In the base of a cylinder lifter, two level plates lie 78 mm apart, and this piece ties them together ahead of the mast and takes the thrust of the bolt that locks the mast. Measure forward from the mast's axis. The mast's front face is at 38 mm. The 5/8 inch bolt runs fore and aft at half height, and its 15.5 mm thick nut must fit between this piece and the mast. The nut pushes forward with 10 kN. Two legs, 51 mm wide, pass on either side; their centre lines start 49 mm forward and 90 mm out and splay 24° outward. They lever the plates apart near the front edge, which is at 190 mm and has a round recess of 110 mm radius centred at 245 mm. The yearly need is 400.

The nut fixes the place of the middle: with its rear face at 57 mm, the web leaves 3.4 mm between nut and mast. The bolt's thrust presses the nut against the web, so the nut's weld isn't pulled.

The web is 8 mm S355, laser cut and bent on a press brake, and 78 mm high to fill the gap between the plates. Between those welded edges the 10 kN bends it by 10,000 × 78 / 8 = 97,500 Nmm. On the 56 mm of flat left beside the 17 mm bolt hole that is about 165 MPa.

A flat strip would tie the plates only near the mast. Two wings therefore bend forward by 66°, parallel to the legs and about 12.5 mm clear of them. They end about 9 mm short of the plates' front edge and stay outside the recess, so they hold the plates where the legs pry. The inside bend radius is 16 mm, two thicknesses.

The part in FreeCAD (millimetres):

```python
"""Front web. Its wings run beside the front legs; the locking bolt passes through its middle.

The origin is the middle of the rear face, 57 mm ahead of the mast's axis; z points forward and y up.
"""

from math import cos, radians, sin, tan
import FreeCAD as App
import Part
from FreeCAD import Vector

THICK = 8
HOLE_5_8 = 17
FRONT_ANGLE = 156
BASE_GAP = 78
FRONT_WEB_HALF = 52
FRONT_WEB_WING = 132
FRONT_WEB_R = 16


def polar(origin, length, angle, across=0):
    """The point that lies a length along a direction, and so far to its left."""
    c, s = cos(radians(angle)), sin(radians(angle))
    return origin + Vector(length * c - across * s, 0, length * s + across * c)


bottom = -BASE_GAP / 2
splay, corner = FRONT_ANGLE - 90, Vector(FRONT_WEB_HALF, bottom, 0)
outer_r = FRONT_WEB_R + THICK
# Both faces of the bend share one centre
flat = FRONT_WEB_HALF - outer_r * tan(radians(splay / 2))
centre = Vector(flat, bottom, outer_r)

# The right half, then its mirror image
outer_arc = Part.Arc(
    Vector(flat, bottom, 0),
    polar(centre, outer_r, splay / 2 - 90),
    polar(centre, outer_r, splay - 90),
)
inner_arc = Part.Arc(
    polar(centre, FRONT_WEB_R, splay - 90),
    polar(centre, FRONT_WEB_R, splay / 2 - 90),
    Vector(flat, bottom, THICK),
)
wing = Part.makePolygon([
    polar(centre, outer_r, splay - 90),
    polar(corner, FRONT_WEB_WING, splay),
    polar(corner, FRONT_WEB_WING, splay, THICK),
    polar(centre, FRONT_WEB_R, splay - 90),
])
middle = Part.makePolygon([
    Vector(flat, bottom, THICK),
    Vector(0, bottom, THICK),
    Vector(0, bottom, 0),
    Vector(flat, bottom, 0),
])
profile = Part.Wire([outer_arc.toShape()] + wing.Edges + [inner_arc.toShape()] + middle.Edges)
half = Part.Face(profile).extrude(Vector(0, BASE_GAP, 0))
web = half.fuse(half.mirror(Vector(0, 0, 0), Vector(1, 0, 0))).removeSplitter()

result = web.cut(Part.makeCylinder(HOLE_5_8 / 2, THICK))
Part.show(result)
```
